- Removable side cover of a driverless carrier, which also holds a cooling fan.
- Datum: x from the vehicle's middle toward the end this panel closes, z from the floor. Seen from outside, x runs to the left. The panel lies on a flat steel lattice wall that can be tapped; its outer face is 2 mm off that wall.
- Seams with neighbours, in order: (571, 140), (571, 478), (379, 478), (400, 502), (312, 502), (108, 298), (263, 298), (421, 140).
- Fan: 80 mm square, centred at (256, 365), with M4 screws on a 71.5 mm square. It sits inside, and its filter guard outside; the screws clamp the panel between them.
- The lattice is open behind the fan, from x = 210 to 335 and z = 320 to 415.
- Its other openings that reach behind the panel, x by z: 20 to 170 by 70 to 410, 184 to 305 by 205 to 275, 210 to 470 by 70 to 170, 290 to 379 by 445 to 520, 379 to 470 by 445 to 478, and 440 to 555 by 185 to 410. Screws must go into the metal between them.
- Load: the fan and light knocks. Dusty indoor air.
- One a vehicle, 40 a year.

With a wall close behind it, the panel needs little stiffness of its own: flat 2 mm DC01, laser-cut. The sheet is as thick as the space between wall and outer face, and no bend is needed.

The outline follows the seams, 0.5 mm back on every side. The fan gets a 75 mm round opening. That leaves about 11 mm of sheet between its edge and each 4.5 mm screw hole, so guard and fan clamp on solid metal.

Five M3 screws hold the panel: two toward the end, one near the slanted lower edge, and two beside the fan, at (188, 335) and (270, 430). Their heads are countersunk flush from the outside only, so the panel is handed and can't be turned over to serve the other end of the same side.

CAD program (FreeCAD, mm):

```python
"""Mirrored fan panel. The brief's x runs toward -x here; z is up from the floor, and the outer face lies at y = -443 and looks toward -y."""

import FreeCAD as App
import Part
from FreeCAD import Vector

HALF_L, HALF_W, CORNER = 650, 443, 78
BELT = 140
BAND = 502
SKIN, SEAM = 2, 0.5  # cover sheet; each cover stops this short of its seam
SIDE_END = HALF_L - CORNER
VEE_TOP, VEE_FOOT, WAIST = 312, 108, 298  # the slanted seam with the white cover above, and the height of its foot
STEP_TOP = 263
STEP_FOOT = STEP_TOP + WAIST - BELT
LIGHT_H = 24
LIGHT_SIDE = 400
LIGHT_SLANT = 21
FAN, FAN_HOLES, FAN_HIGH = 80, 71.5, (256, 365)
CLEAR = {3: 3.4, 4: 4.5, 5: 5.5, 6: 6.6, 8: 9, 10: 11, 12: 13.5}
SUNK_CLEAR = {3: 4, 4: 5, 5: 6, 6: 7, 8: 9}
REAR = Vector(1, 0, 0)
LEFT = Vector(0, -1, 0)


def on_left(points, y=HALF_W):
    return [Vector(x, -y, z) for x, z in points]


FAN_PANEL_SPOTS = [(188, 335), (270, 430), (352, 222), (495, 162), (495, 430)]


def holes(places, d, depth):
    return [Part.makeCylinder(d / 2, depth, p, -LEFT) for p in places]


def sunk_head(size):
    return 2.24 * size + 0.08


def countersinks(shape, places, size, depth):
    """Holes for ISO 10642 screws whose heads lie flush at the places."""
    head, d = sunk_head(size), SUNK_CLEAR[size]
    shape = shape.cut(holes(places, d, depth))
    return shape.cut([Part.makeCone(head / 2, d / 2, (head - d) / 2, p, -LEFT) for p in places])


def set_back(wall, seam):
    """The outline with every edge moved inward by seam; it runs counterclockwise as seen from outside."""
    inward = []
    for a, b in zip(wall, wall[1:] + wall[:1]):
        n = LEFT.cross(b - a)
        n.normalize()
        inward.append(n)
    return [p + (m + n) * (seam / (1 + m.dot(n))) for p, m, n in zip(wall, inward[-1:] + inward[:-1], inward)]


def fan_opening(shape, place):
    x, z = place
    h = FAN_HOLES / 2
    corners = [(x + i, z + j) for i in (-h, h) for j in (-h, h)]
    return shape.cut(holes(on_left([place]), FAN - 5, SKIN) + holes(on_left(corners), CLEAR[4], SKIN))


PANEL_END = SIDE_END - 1  # leaves room for the end cover's corner
PANEL_TOP = [(PANEL_END, BAND - LIGHT_H), (LIGHT_SIDE - LIGHT_SLANT, BAND - LIGHT_H), (LIGHT_SIDE, BAND), (VEE_TOP, BAND)]


def make_fan_panel():
    wall = on_left([*PANEL_TOP, (VEE_FOOT, WAIST), (STEP_TOP, WAIST), (STEP_FOOT, BELT), (PANEL_END, BELT)])
    outline = set_back(wall, SEAM)
    panel = Part.Face(Part.makePolygon(outline + outline[:1])).extrude(LEFT * -SKIN)
    panel = fan_opening(panel, FAN_HIGH)
    return countersinks(panel, on_left(FAN_PANEL_SPOTS), 3, SKIN)


result = make_fan_panel().mirror(Vector(0, 0, 0), REAR)
Part.show(result)
```
